The lift of a wafer load port hangs on a ball screw, whose lower end turns in two bearings. A lock nut pulls their inner rings against a shoulder on the screw. This part carries the nut's pull to the lower ring. Distances run down from that ring's lower face.
- Screw end: 8 mm in diameter, with an M8 x 1 thread from 4 to 12 mm.
- Inner ring: 8 mm bore, 12.5 mm outside. Nothing that turns may touch the outer ring.
- A fixed plate, 0 to 6 mm, retains the outer ring. Its bore is 18 mm.
- Lock nut: 13 mm across flats, 5.5 mm thick. It is tightened with the plate in place.
- A belt pulley begins at 12 mm.
- Thrust: up to 680 N besides the nut's preload, at 1500 rpm.
- Quantity: 400 a year.

Length is the main choice here. At 6 mm the spacer ends level with the plate's lower face, so the whole nut stands below the plate, where a spanner reaches it. A shorter spacer would sink the nut into the 18 mm bore. The nut measures 15 mm over its corners, which leaves only 1.5 mm round it. Under 4 mm, the nut would run out of thread before it clamped. At 6 mm the nut ends at 11.5 mm, 0.5 mm short of the pulley.

The outside is 12 mm, just less than the inner ring's 12.5, so the spacer presses on that ring alone and turns 3 mm clear of the plate. The bore of 8.1 mm slides over the screw's end.

The ring's section is π/4 × (12² − 8.1²) = 62 mm², so 680 N adds 11 MPa. Plain 303 stainless is ample and turns well. The second end is faced parallel to the first, so that the nut does not tilt the bearing rings.

The model, in build123d:

```python
"""Bearing spacer."""

from build123d import *

SCREW_D = 12
MOTOR_PLATE_T = 6
SPACER_BORE = 8.1
CUT = Mode.SUBTRACT
STANDING = (Align.CENTER, Align.CENTER, Align.MIN)


def span(size):
    """From and to: a single size lies about zero."""
    return sorted(size) if isinstance(size, tuple) else (-size / 2, size / 2)


def disc(d, z, mode=Mode.ADD, at=(Pos(),)):
    """A cylinder along the z of each place."""
    start, end = span(z)
    with Locations(*[place * Pos(0, 0, start) for place in at]):
        Cylinder(d / 2, end - start, align=STANDING, mode=mode)


bore = SPACER_BORE
outside = SCREW_D
height = MOTOR_PLATE_T

with BuildPart() as ring:
    disc(outside, (0, height))
    disc(bore, (0, height), CUT)

result = ring.part
```
